We need 16,000 a year of the fixed centre of a tiny brushless motor. It bolts to an arm, carries the stator and holds the shaft's bearings.

Heights are from the arm's face.
- Arm: three M1.4 screws on a 6.6 mm circle, at 60°, 180° and 300°. They enter 1.5 mm. A 3 mm hole through the arm, on the motor's axis, clears the lower bush's flange, the shaft's end and its clip.
- Motor leads: leave at 0°, close to the arm.
- Stator: bore 3 mm, 8 mm across, underside at 2.7 mm, bonded on. Its windings hang down to 1.95 mm.
- Bearings: two flanged bushes, 2.015 mm outside, pressed 1.2 mm into the ends at 0 and 5.7 mm. Flanges are 2.8 mm across.
- Rotor: 10.5 mm across, lower edge at 2.5 mm. It runs only 0.15 mm outside the stator, so bearings and stator must share one axis.

Peak torque is 2.8 mN m; a crash presses down with 2.6 N. The windings need cooling air from below.

The 0.15 mm air gap decides the method. Bearing bore and stator seat should be cut on one axis, so the base is turned from bar, and the foot's outline is milled afterwards. Aluminium 7075-T6 is light and strong enough for M1.4 threads in thin lobes.

The tube is 2.96 mm across, which leaves 0.04 mm for adhesive in the stator's bore. A 2 mm hole runs straight through, so both bushes share it with 0.015 mm of press. The tube wall is 0.48 mm. A 3.8 mm shoulder sets the stator at 2.7 mm.

The foot is 1.5 mm thick, so the screws end flush with its top, 0.45 mm under the windings. Three lobes, 2.8 mm wide, leave 0.7 mm round each thread. A full disc would block the air and the leads; between the lobes both pass. At 3.3 mm radius the peak torque is 0.85 N, shared by three screws.

CAD program (CadQuery, mm):

```python
"""Motor base."""

import math
import cadquery as cq

M14 = 1.4
FOOT_PCD, FOOT_H, FOOT_LOBE_D, FOOT_HUB_D, FOOT_NECK_R = 6.6, 1.5, 2.8, 4.4, 1.2
FOOT_ANGLES = (60, 180, 300)
SHOULDER_D, TUBE_D, TUBE_H, BUSH_D, LEAD_IN = 3.8, 3, 5.7, 2, 0.1
STATOR_Z = 2.7
GLUE_GAP = 0.04


def turned(profile):
    """A solid of revolution about z from corners (radius, height)."""
    return cq.Workplane("XZ").polyline(profile).close().revolve(360, (0, 0, 0), (0, 1, 0))


def foot():
    """Three screw lobes on a hub; the leads leave along +x, between two of them."""
    body = cq.Workplane("XY").circle(FOOT_HUB_D / 2).extrude(FOOT_H)
    lobe = (
        cq.Workplane("XY")
        .center(FOOT_PCD / 4, 0)
        .slot2D(FOOT_PCD / 2 + FOOT_LOBE_D, FOOT_LOBE_D)
        .extrude(FOOT_H)
    )
    for angle in FOOT_ANGLES:
        body = body.union(lobe.rotate((0, 0, 0), (0, 0, 1), angle))
    return (
        body.edges("|Z")
        .filter(
            lambda e: abs(math.hypot(e.Center().x, e.Center().y) - FOOT_HUB_D / 2) < 0.01
            and abs(e.Center().y) > 0.01
        )
        .fillet(FOOT_NECK_R)
    )


tube = (TUBE_D - GLUE_GAP) / 2
screw_holes = (
    cq.Workplane("XY")
    .polarArray(FOOT_PCD / 2, FOOT_ANGLES[0], 360, len(FOOT_ANGLES))
    .circle(M14 / 2)
    .extrude(FOOT_H)
)
base = (
    foot()
    .cut(screw_holes)
    .union(turned([(0, FOOT_H), (SHOULDER_D / 2, FOOT_H), (SHOULDER_D / 2, STATOR_Z), (tube, STATOR_Z), (tube, TUBE_H - LEAD_IN), (tube - LEAD_IN, TUBE_H), (0, TUBE_H)]))
    .cut(cq.Workplane("XY").circle(BUSH_D / 2).extrude(TUBE_H))
    .edges("%CIRCLE")
    .filter(lambda e: abs(e.radius() - BUSH_D / 2) < 0.001)
    .chamfer(LEAD_IN)
)

result = base
```
